- Removable roof over a rover's electronics, to keep out rain and spray; 100 a year.
- Datum: the road under the axle's middle.
- Deck: flat to 88 mm each side, 404 mm up at the axle, rising 4° rearward; then falling 30° outward. Its opening runs from 92 mm ahead to 532 mm behind, with a 5 mm sponge round it.
- Hull sides: 157 mm out at the axle, each closing in 3.5° toward the tail.
- M5 posts stand 3.5 mm above the deck: 13 mm in from each side at 141 ahead, 275 and 530 behind; and at ±35 mm, 101 ahead and 542 behind.
- Through it pass an upright 25 mm mast, 512 behind, and a 14 mm cable plug, 490 behind, 39 right.
- Keep clear: an aerial's foot from 123 ahead; fittings on the left, up to 327 high, 82 ahead to 47 behind; a holder on the right, up to 312 high, from 225 behind; a hood and a battery cradle on the hull's front face, which lies 205 ahead at 407 high and runs rearward as it goes down, 38° off upright.

I fold the cover from one 1 mm 5052 sheet, so the roof has no seam to leak. Four long bends, 10 mm inside radius, follow the deck's facets and stiffen the thin sheet. Its screws pull it down on the posts, which squeezes the sponge from 5 to 3.5 mm, 30%, however hard they are turned.

The skirts hang 2 mm outside the hull's sides, so water runs off past the joint. The left one is cut away up to 332 mm to clear the fittings. From 208 mm behind, both rise clear of the holder. At the front the middle stops 112 mm ahead of the axle, short of the aerial's foot, while two ears reach on to the foremost posts.

The mast's hole is 32 mm and the cable's 16 mm, both for rubber grommets; the plug passes the smaller one. Cut edges are brushed before powder coating, because hands meet them at each service. Three skirt corners would come out square from the trimming, and could cut a hand: the left skirt's lower front one, 55 mm behind the axle and 229 mm up, and the rear one on each side, 553 mm behind. I round them to 6 mm.

The part in CadQuery (millimetres):

```python
"""Cover."""

from math import cos, radians, tan
import cadquery as cq

SIDES = (-1, 1)
SKIN = 1
EDGE_BREAK = 0.25  # brushed onto the open cut edges of pieces too large to tumble
CLEAR = {3: 3.4, 4: 4.5, 5: 5.5, 6: 6.6, 8: 9, 10: 11}
SWIVEL_Y = 512
HALF_W, TAPER = 157, 3.5
ROOF_Z, ROOF_RISE, ROOF_HALF, FACET = 408.5, 4, 89, 30
SKIRT_GAP = 2
COVER_R = 10
TAIL_Y = 553
HATCH_FROM = -92
HATCH_TO = 532
COVER_FRONT, COVER_EAR, COVER_END = -112, -152, 568
COVER_SCREW_Y = (-141, 275, 530)
COVER_SCREW_IN = 13
SKIRT = [(-78, 248), (5, 248, 6), (22, 228, 6), (208, 232, 10), (208, 372, 14), (378, 380, 8), (396, 398, 8), (580, 408)]
SKIRT_NOTCH = (55, 332)  # clears the sprayer's foot and socket on the left
SKIRT_CORNERS, SKIRT_R = ((SKIRT_NOTCH[0], 229), (TAIL_Y, 406.5)), 6  # left by the notch and the tail cut, rounded for the hands
NOSE_Y, NOSE_Z, LEAN = -205, 407, 38
COAX_HOLE = (-39, 490)


def half_width(y):
    return HALF_W - y * tan(radians(TAPER))


def on_roof(x, y):
    """On the roof: Z out of it."""
    flat = abs(x) < ROOF_HALF
    fall = 0 if flat else (abs(x) - ROOF_HALF) * tan(radians(FACET))
    z = ROOF_Z + y * tan(radians(ROOF_RISE)) - fall / cos(radians(ROOF_RISE))
    place = cq.Location((x, y, z), (1, 0, 0), ROOF_RISE)
    return place if flat else place * cq.Location((0, 0, 0), (0, 1, 0), FACET * x / abs(x))


COVER_SCREWS = [on_roof(side * (half_width(y) - COVER_SCREW_IN), y) for side in SIDES for y in COVER_SCREW_Y]
COVER_SCREWS += [on_roof(side * 35, y) for side in SIDES for y in (HATCH_FROM - 9, HATCH_TO + 10)]
MAST_GROMMET, COAX_GROMMET = on_roof(0, SWIVEL_Y), on_roof(*COAX_HOLE)


def outline(points):
    """A sketch through (x, y) corners; a third number rounds that corner."""
    corners = [p[:2] for p in points]
    sketch = cq.Sketch().polygon(corners + corners[:1])
    for x, y, radius in (p for p in points if len(p) > 2):
        sketch = sketch.reset().vertices(cq.selectors.NearestToPointSelector((x, y, 0))).fillet(radius)
    return sketch.reset()


def both_halves(points):
    return points + [(-x, y) for x, y in points[::-1]]


def plan(inset, y0=-260, y1=660):
    """The hull seen from above, inset from the side plates' outer faces."""
    return both_halves([(half_width(y) - inset / cos(radians(TAPER)), y) for y in (y0, y1)])


def hull(inset, r):
    """The body under the roof, with its long edges rounded."""
    edge, reach = ROOF_HALF, 120
    return (
        cq.Workplane("XZ")
        .workplane(offset=-700)
        .polyline(both_halves([(edge, 0), (edge + reach, -reach * tan(radians(FACET))), (edge + reach, -400)]))
        .close()
        .extrude(1000)
        .rotate((0, 0, 0), (1, 0, 0), ROOF_RISE)
        .translate((0, 0, ROOF_Z))
        .intersect(cq.Workplane("XY", origin=(0, 0, 150)).polyline(plan(inset)).close().extrude(350))
        .edges()
        .filter(lambda e: e.Length() > 800 and e.Center().z > 300)
        .fillet(r)
    )


def is_skin(face):
    """On the hull's roof or sides, not on a trimmed edge or the notch's inner wall."""
    normal = face.normalAt()
    return normal.z > 0.1 or (abs(normal.x) > 0.9 and abs(face.Center().x) > 120)


def sheet_on(body, t):
    """A sheet of thickness t under what trimming has left of a hull's roof and sides."""
    skin = cq.Shell.makeShell(body.faces().filter(is_skin).vals())
    sheet = cq.Face.thicken(skin, -t)
    return cq.Workplane(obj=cq.Solid.makeSolid(sheet.Shells()[0]))


def cover_blank():
    ear_z = NOSE_Z - (COVER_EAR - 3 - NOSE_Y) / tan(radians(LEAN))
    side_view = outline([(COVER_EAR, 500), (COVER_EAR, ear_z), *SKIRT, (SKIRT[-1][0], 500)])
    top_view = both_halves([(100, COVER_FRONT), (124, COVER_FRONT - 14), (138, COVER_EAR - 2), (200, COVER_EAR - 2), (200, TAIL_Y), (116, TAIL_Y), (96, COVER_END)])
    notch = (
        cq.Workplane("XY")
        .box(100, SKIRT_NOTCH[0] + 200, SKIRT_NOTCH[1] - 100, centered=False)
        .edges("|X")
        .fillet(8)
        .translate((100, -200, 100))
    )
    body = (
        hull(-SKIRT_GAP - SKIN, COVER_R + SKIN)
        .intersect(cq.Workplane("YZ").placeSketch(side_view).extrude(200, both=True))
        .intersect(cq.Workplane("XY", origin=(0, 0, 100)).polyline(top_view).close().extrude(400))
        .cut(notch)
    )
    cover = sheet_on(body, SKIN)
    holes = [(CLEAR[5], place) for place in COVER_SCREWS]
    holes += [(32, MAST_GROMMET), (16, COAX_GROMMET)]  # the second passes the TNC plug
    for d, place in holes:
        cover = cover.cut(cq.Workplane(obj=cq.Solid.makeCylinder(d / 2, 4, cq.Vector(0, 0, -3)).moved(place)))
    # The short edges that run through the sheet at those corners
    return (
        cover.edges()
        .filter(lambda e: e.Length() < 1.1 * SKIN and any(abs(e.Center().y - y) + abs(e.Center().z - z) < 2 for y, z in SKIRT_CORNERS))
        .fillet(SKIRT_R)
    )


blank = cover_blank()
t = SKIN

# The cut faces are strips as wide as the sheet is thick
faces = blank.faces().vals()
cuts = [f for f in faces if 2 * f.Area() < t * sum(e.Length() for e in f.Edges())]
rims = [e for f in faces if f not in cuts for e in f.outerWire().Edges()]

result = blank.newObject([e for f in cuts for e in f.Edges() if any(e.isSame(rim) for rim in rims)]).chamfer(EDGE_BREAK)
```
